- Wheel of the last compound gear in a servo. It receives the drive at its rim and hands it to a pinion in its centre.
- Datum: the wheel's underside, on its axis.
- Driving pinion: 12 teeth, module 0.3, 20°, shift +0.3, at 8.9 mm centres, with teeth from -1.6 to 3.1 mm. Reduction: 3.83 : 1.
- Centre pinion: 12 teeth, module 0.4, shift +0.3. Its upper 2.0 mm is turned down to 5.1 mm over the tips and enters from below.
- On the other side, 11.0 mm away, stands an output shaft about 6.6 mm across. Its gear ends 0.5 mm below the datum, and its bearing starts 3.0 mm above.
- A fixed boss on the wheel's own axis, 10 mm across, comes down to 2.35 mm above the datum to support the pin.
- 0.90 N·m at stall, 245 rpm, greased.
- Quantity: 50,000 a year.

Two neighbours set the diameter. The ratio gives 46 teeth, 14.6 mm across at module 0.3, which passes the output shaft with 0.4 mm to spare.

The rim carries 0.90 N·m / 7.06 mm = 127 N at stall, so I make the face 2.5 mm wide; it ends 0.5 mm below the bearing. The pin's support comes lower than that face. A recess in the top, 12 mm across at its mouth and 0.5 mm deep, lets the 10 mm boss reach in, and so shortens the pin's free length.

Under the recess the web is 2.0 mm, the length of the pinion's reduced end. The hole is broached to the pinion's tooth form: 0.01 mm tight on the tips, line to line on the flanks. With 0.90 N·m at about 2.35 mm radius the flanks see some 50 MPa. A countersink underneath leads the pinion in.

The blank is turned, recess included, then broached, hobbed straight through and case-hardened.

CAD program (CadQuery, mm):

```python
"""Third wheel."""

import cadquery as cq
from math import acos, cos, pi, radians, sin, tan

PRESSURE_ANGLE = 20
BACKLASH = 0.015  # off each tooth
# module, teeth, shift, tip diameter
THIRD_WHEEL, THIRD_PINION = (0.3, 46, 0.4, 14.6), (0.4, 12, 0.3, 5.8)
EDGE = 0.1  # broken edges
STUB_D = 5.1
STUB_L = 2.0
SOCKET_PILOT = 4.3
STUB_GRIP = 0.01  # interference on the stub's ground tips only; its flanks fit line to line and carry the torque
THIRD_FACE = 2.5
RECESS_D = 12.0
WHEEL_CHAMFER = 0.2


def polar(radius, angle):
    return radius * cos(angle), radius * sin(angle)


def tooth_gaps(module, teeth, shift, tip, height):
    """All gaps of a gear that has a tooth on +X."""
    pressure = radians(PRESSURE_ANGLE)
    base = module * teeth / 2 * cos(pressure)
    root, rim, middle = module * (teeth / 2 - 1.25 + shift), tip / 2 + 0.02, pi / teeth

    def half_tooth(radius):
        """Half the angle that a tooth takes up at this radius; inside the base circle its flanks are radial."""
        thickness = module * (pi / 2 + 2 * shift * tan(pressure)) - BACKLASH
        roll = acos(min(1.0, base / radius))
        return thickness / (module * teeth) + tan(pressure) - pressure - tan(roll) + roll

    foot = max(root, base)
    radii = [foot + (rim - foot) * share for share in (0, 0.15, 0.4, 0.7, 1)]
    flank = [polar(r, half_tooth(r) - middle) for r in radii]
    other_flank = [(x, -y) for x, y in reversed(flank)]
    corner = polar(root, half_tooth(root) - middle)

    gap = cq.Workplane("XY").moveTo(*corner)
    if foot > root:
        gap = gap.lineTo(*flank[0])
    gap = (
        gap.spline(flank[1:], includeCurrent=True)
        .lineTo(rim + module, 0)
        .lineTo(*other_flank[0])
        .spline(other_flank[1:], includeCurrent=True)
    )
    if foot > root:
        gap = gap.lineTo(corner[0], -corner[1])
    gap = gap.threePointArc((root, 0), corner).close().extrude(height).val()

    return (
        cq.Workplane("XY")
        .polarArray(0, 180 / teeth, 360, teeth)
        .eachpoint(lambda loc: gap.moved(loc))
    )


# The broached hole that takes the pinion's stub, with the countersink that leads the stub in
mouth = (STUB_D - EDGE) / 2
socket = (
    cq.Workplane("XY")
    .circle((STUB_D - STUB_GRIP) / 2)
    .extrude(STUB_L)
    .cut(tooth_gaps(*THIRD_PINION, STUB_L))
    .union(cq.Workplane("XY").circle(SOCKET_PILOT / 2).extrude(STUB_L))
    .union(
        cq.Workplane("XZ")
        .polyline([(0, 0), (mouth, 0), (mouth / 2, mouth / 2), (0, mouth / 2)])
        .close()
        .revolve(360, (0, 0, 0), (0, 1, 0))
    )
)

tip_radius = THIRD_WHEEL[3] / 2
wheel = (
    cq.Workplane("XZ")
    .polyline(
        [
            (0, 0),
            (tip_radius - EDGE, 0),
            (tip_radius, EDGE),
            (tip_radius, THIRD_FACE - WHEEL_CHAMFER),
            (tip_radius - WHEEL_CHAMFER, THIRD_FACE),
            (RECESS_D / 2, THIRD_FACE),
            (RECESS_D / 2 - (THIRD_FACE - STUB_L), STUB_L),
            (0, STUB_L),
        ]
    )
    .close()
    .revolve(360, (0, 0, 0), (0, 1, 0))
    .cut(socket)
    .cut(tooth_gaps(*THIRD_WHEEL, THIRD_FACE))
)

result = wheel
```
